Servo motor shaft, 12,000 a year. Datum: the shoulder that the customer's hub is clamped against.

In front of it: 19 k6 x 40, key 6 x 6 x 30 at mid-length, M6 centre thread.

Behind it, in order:
- lip seal for a 25 shaft, from 1.3 to 6.3;
- bearing 25 x 52 x 15, from 8 to 23, which locates the shaft; DIN 471 circlip on its front side. The bearing is already in the housing when the shaft comes in from behind;
- rotor core, bore 24, from 35 to 67, shrunk on from the rear;
- bearing 15 x 35 x 11, from 77 to 88;
- encoder on the tail's end at 92: 1:3 taper, 7.5 at its wide end, M3 screw.

Loads: 900 N sideways at 20 in front of the datum, 180 N axially, 10.2 Nm, 6000 rpm. The seal may see oil and dirt.

Diameters step down both ways from a 31 mm collar, because the core goes on from the rear and the front bearing from the front. The collar is the stop for both.

Bending is worst at the relief beside the hub's shoulder, 18.5 across: 900 x 20 / 622 = 29 MPa. Plain C45 bar carries that with ease, and it can be induction hardened where the seal runs. There it must be, to at least 55 HRC and before grinding: the lip rubs at 7.8 m/s, and dirt may get under it. The shaft is turned, and all seats are then ground in one holding, so that they run true to each other.

The seal track is ground to 24.95, so the bearing passes it without touching and grips only on its own 25.01 seat. The track's front end is the hub's shoulder, 2.8 wide. Shallow reliefs at the shoulders let the wheel run out and the rings seat flat. The core's seat is 24.04, for a shrink fit. The taper is bored into the tail, with the M3 thread below it.

The model, in CadQuery:

```python
"""Shaft. The key faces +X."""

import math
import cadquery as cq

LEAD_IN = 0.5
SHAFT_D, SHAFT_L = 19, 40
KEY_W, KEY_L, KEY_Z, KEY_DEPTH = 6, 30, 20, 3.5
KEYWAY_W = KEY_W - 0.02
END_THREAD, END_THREAD_L, END_HOLE_L, END_SINK = 6, 16, 21, 8  # centre thread in the tip
FRONT_BEARING, FRONT_BEARING_Z = (25, 52, 15), -23  # 6205, sealed, C 14.8 kN
REAR_BEARING, REAR_BEARING_Z = (15, 35, 11), -88  # 6202, sealed
SEAL_TRACK_D = 24.95
CLIP_GROOVE = 23.9
CLIP_SLOT = 1.3
COLLAR_D, CORE_SEAT_D, TAIL_D, TAIL_Z = 31, 24, 20, -92
END_FIT = 0.01
BEARING_FIT = 0.01
CORE_FIT = 0.04
RELIEF_W, RELIEF_DEPTH = 1.5, 0.25
SHEETS = 64
SHEET_T = 0.5
STACK_Z = -35
TAPER_D = 7.5
TAPER_TIP = 5
TAPER_L = 7.5
TAPER_THREAD_L = 14.5
PITCH = {2.5: 0.45, 3: 0.5, 4: 0.7, 6: 1}
STACK_L = SHEETS * SHEET_T
STACK_END = STACK_Z - STACK_L
CLIP_Z = FRONT_BEARING_Z + FRONT_BEARING[2]
STEP_Z = REAR_BEARING_Z + REAR_BEARING[2]


def tan(angle):
    return math.tan(math.radians(angle))


def turned(points):
    """A section through (radius, z), revolved about Z."""
    return cq.Workplane("XZ").polyline(points).close().revolve(360, (0, 0), (0, 1))


def drilled_for(size, depth):
    return round(depth + 1.6 * PITCH[size], 1)


def tapped(size, depth, drilled=None):
    """A blind thread from z = 0 downwards, with its core hole and the point of a 140 degree drill."""
    core, drilled = (size - PITCH[size]) / 2, drilled or drilled_for(size, depth)
    return turned([(0, 0), (size / 2, 0), (size / 2, -depth), (core, -depth), (core, -drilled), (0, -drilled - core * tan(20))])


def shaft_seats():
    """The ground seats: (diameter, from z, to z)."""
    return [(SHAFT_D + END_FIT, 0, SHAFT_L), (SEAL_TRACK_D, CLIP_Z + CLIP_SLOT, 0), (FRONT_BEARING[0] + BEARING_FIT, FRONT_BEARING_Z, CLIP_Z),
            (CORE_SEAT_D + CORE_FIT, STACK_END - 2, STACK_Z), (REAR_BEARING[0] + BEARING_FIT, TAIL_Z, STEP_Z)]


def shaft_profile():
    """(radius, z) from tip to tail, without the grooves."""
    end, track, front, core, rear = (d / 2 for d, *_ in shaft_seats())
    return [(end - 1, SHAFT_L), (end, SHAFT_L - 1), (end, 0), (track - 0.15, 0), (track, -0.8),
            (track, CLIP_Z + CLIP_SLOT), (front, CLIP_Z), (front, FRONT_BEARING_Z),
            (COLLAR_D / 2 - LEAD_IN, FRONT_BEARING_Z), (COLLAR_D / 2, FRONT_BEARING_Z - LEAD_IN), (COLLAR_D / 2, STACK_Z), (core, STACK_Z),
            (core, STACK_END - 1), (core - 0.4, STACK_END - 2), (TAIL_D / 2, STACK_END - 2), (TAIL_D / 2, STEP_Z), (rear, STEP_Z),
            (rear, TAIL_Z + 1), (rear - LEAD_IN, TAIL_Z)]


def shaft_grooves():
    """(root diameter, z of the rear wall, width): the circlip's groove, and reliefs at the shoulders."""
    relief = 2 * RELIEF_DEPTH
    return [(CLIP_GROOVE, CLIP_Z, CLIP_SLOT), (SHAFT_D - relief, 0, RELIEF_W), (FRONT_BEARING[0] - relief, FRONT_BEARING_Z, RELIEF_W),
            (CORE_SEAT_D - relief, STACK_Z - RELIEF_W, RELIEF_W), (REAR_BEARING[0] - relief, STEP_Z - RELIEF_W, RELIEF_W)]


shaft = turned([(0, SHAFT_L), *shaft_profile(), (0, TAIL_Z)])
for d, z, width in shaft_grooves():
    shaft = shaft.cut(turned([(d / 2, z), (d / 2 + 1, z), (d / 2 + 1, z + width), (d / 2, z + width)]))

keyway = (
    cq.Workplane("YZ", origin=(SHAFT_D / 2 - KEY_DEPTH, 0, KEY_Z))
    .slot2D(KEY_L - KEY_W + KEYWAY_W, KEYWAY_W, 90)
    .extrude(KEY_W)
)
shaft = shaft.cut(keyway)

end_sink = turned([(0, 0), (END_SINK / 2, 0), (0, -END_SINK / 2 / tan(30))])
shaft = (
    shaft
    .cut(tapped(END_THREAD, END_THREAD_L, END_HOLE_L).translate((0, 0, SHAFT_L)))
    .cut(end_sink.translate((0, 0, SHAFT_L)))
)

# 1:3 taper and M3 thread for the encoder
taper = turned([(0, TAIL_Z), (TAPER_D / 2, TAIL_Z), (TAPER_TIP / 2, TAIL_Z + TAPER_L),
                (TAPER_TIP / 2, TAIL_Z + TAPER_L + 1), (0, TAIL_Z + TAPER_L + 1)])
taper_thread = tapped(3, TAPER_THREAD_L).rotate((0, 0, 0), (1, 0, 0), 180).translate((0, 0, TAIL_Z))
shaft = shaft.cut(taper).cut(taper_thread)

result = shaft
```
